A motor's rotor has fourteen magnets bonded round a steel yoke, north and south in turn, so neighbours pull toward each other while the adhesive cures. This part spaces them evenly without measuring and protects their rear ends. Its datum is the yoke's rear step.

- Behind the step is a 24 mm spigot, 1.5 mm long, with a 0.2 mm root radius. A shaft shoulder bears on its end and must not touch this part.
- In front of the step the yoke is 25.6 mm in diameter.
- Magnets are 5 mm wide and lie between radii 12.85 and 14.4. They start 0.1 mm in front of the step, are 20 mm long and stop with their front ends against a shoulder on the yoke.
- The rotor is pushed rear end first into a 29.6 mm bore, drawn sideways by its magnets.
- It must not conduct flux between magnets.
- It spins at up to 3,900 rpm in a warm motor.
- Yearly need: 5,000.

One moulding can do both jobs: a ring behind the magnets and fingers between them. PPS-GF40 is non-magnetic, stiff and stable when warm. The tool parts at the ring's front face, with the fingers and bore on one side and the nose on the other.

Fourteen fingers reach 2.5 mm forward and leave 5.1 mm openings, so each magnet has 0.05 mm of play per side. They hold only its rear 2.4 mm, and on their own would let its front end swing about 0.8 mm to either side. That end must therefore lie flat against the yoke's shoulder, which squares the magnet, until the adhesive has cured. The fingers are wedges, about 0.65 mm thick at the inside and 1.2 mm outside. They end 0.2 mm below the magnets' outer surface.

The ring is 1.3 mm thick, so the spigot stands 0.2 mm beyond it and takes the shaft's shoulder. Its 24.05 mm bore centres it, and a 0.3 mm chamfer clears the spigot's root radius. The outside is 28.8 mm, flush with the magnets. A 0.8 mm chamfer narrows the nose to 27.2 mm, which gives 1.2 mm per side to find the stator's bore.

The model, in build123d:

```python
"""Magnet spacer. A ring behind z = 0, where it bears on the yoke's step, with fingers toward the front."""

from build123d import *

CORE_D = 54  # the stator's outside diameter; here it only makes the cutters for the openings long enough
BORE_D = 29.6
POLES = 14
AIR_GAP = 0.4
YOKE_D = 25.6  # its wall carries the magnets' flux at 1.5 T
SPIGOT_D = 24
LEAD_IN = 0.3
BOND = 0.05
ROTOR_D = BORE_D - 2 * AIR_GAP
MAGNET_W = 5
SPACER_T, SPACER_NOSE = 1.3, 0.8  # the ring covers the magnets' ends, and its chamfer leads the rotor into the stator
FINGER_L, FINGER_EDGE_R = 2.5, 0.2  # a finger stands between each two magnets

with BuildPart() as spacer:
    with BuildSketch():
        Circle(ROTOR_D / 2)
        Circle((SPIGOT_D + BOND) / 2, mode=Mode.SUBTRACT)
    extrude(amount=-SPACER_T)
    rims = spacer.edges().filter_by(GeomType.CIRCLE).group_by(Axis.Z)
    chamfer(rims[0].sort_by(SortBy.RADIUS)[-1], SPACER_NOSE)
    chamfer(rims[-1].sort_by(SortBy.RADIUS)[0], LEAD_IN)
    with BuildSketch() as fingers:
        Circle(ROTOR_D / 2 - FINGER_EDGE_R)
        Circle(YOKE_D / 2 + 2 * BOND, mode=Mode.SUBTRACT)
        with PolarLocations(0, POLES // 2):
            Rectangle(CORE_D, MAGNET_W + 2 * BOND, mode=Mode.SUBTRACT)
        fillet(fingers.vertices(), FINGER_EDGE_R)
    extrude(amount=FINGER_L)

result = spacer.part
```
